- Blows nitrogen into a glass tube so that the jet spins the liquid and rinses the wall.
- Datum: the axis of the holder and the lower end of its nose, 12 mm below the tube's mouth.
- Holder: a straight seat 6 mm deep, in which the needle is brazed. A jig can set it at any angle about the axis.
- Glass: inner radius 21.7 or 16 mm. Its axis is parallel to the holder's, 7.6 mm to one side.
- The holder hangs in a hinged lid. As this shuts, the needle comes in through the mouth on an arc, moving up to 15 mm sideways. It must stay 2 mm clear of the smaller glass.
- Flow: 0.5 L/min.
- Hot solvent vapour.
- 2,400 a year.

A straight needle would blow straight down on the liquid and splash. To spin the liquid the jet must run along the wall, and that takes two bends in different planes.

The first, of 40 degrees, carries the tip toward the glass. The second, of 60 degrees and turned 130 degrees about the tube, lays the jet round the wall and down, 42 degrees off the vertical. The tip ends 6 mm off the holder's axis and 13 mm below its nose. Set at the right angle, it stays 3 mm clear of the smaller glass.

I use stainless 316 capillary, 1.6 mm outside with a 0.2 mm wall. Through its 1.2 mm bore, 0.5 L/min leaves at 7.4 m/s.

The first straight is 7 mm: 6 mm for the seat and 1 mm free before the bend. Both bends have a 4 mm radius, so one former makes them. The whole needle takes 22 mm of tube.

The part in CadQuery (millimetres):

```python
"""Needle. A hook of two bends: the first carries the tip toward the glass, the second lays the jet along it, so that it spirals down, spins the liquid and rinses the wall. The origin is the needle's upper end, on the holder's axis and 6 mm above the lower end of its nose; z points up."""

import math

import cadquery as cq

NEEDLE_D, NEEDLE_WALL, NEEDLE_R, NEEDLE_TIP = 1.6, 0.2, 4, 4
NEEDLE_BENDS = [(7, 0, 40), (4, -130, 60)]

point, way, toward = cq.Vector(0, 0, 0), cq.Vector(0, 0, -1), cq.Vector(1, 0, 0)
path = []
for straight, turn, angle in NEEDLE_BENDS:
    turn, angle = math.radians(turn), math.radians(angle)
    start = point + way * straight
    path.append(cq.Edge.makeLine(point, start))
    toward = toward * math.cos(turn) + way.cross(toward) * math.sin(turn)
    centre = start + toward * NEEDLE_R
    tangent = way
    way, toward = (
        way * math.cos(angle) + toward * math.sin(angle),
        toward * math.cos(angle) - way * math.sin(angle),
    )
    point = centre - toward * NEEDLE_R
    path.append(cq.Edge.makeTangentArc(start, tangent, point))
path.append(cq.Edge.makeLine(point, point + way * NEEDLE_TIP))

result = (
    cq.Workplane("XY")
    .circle(NEEDLE_D / 2)
    .circle(NEEDLE_D / 2 - NEEDLE_WALL)
    .sweep(cq.Wire.assembleEdges(path), transition="transformed")
)
```
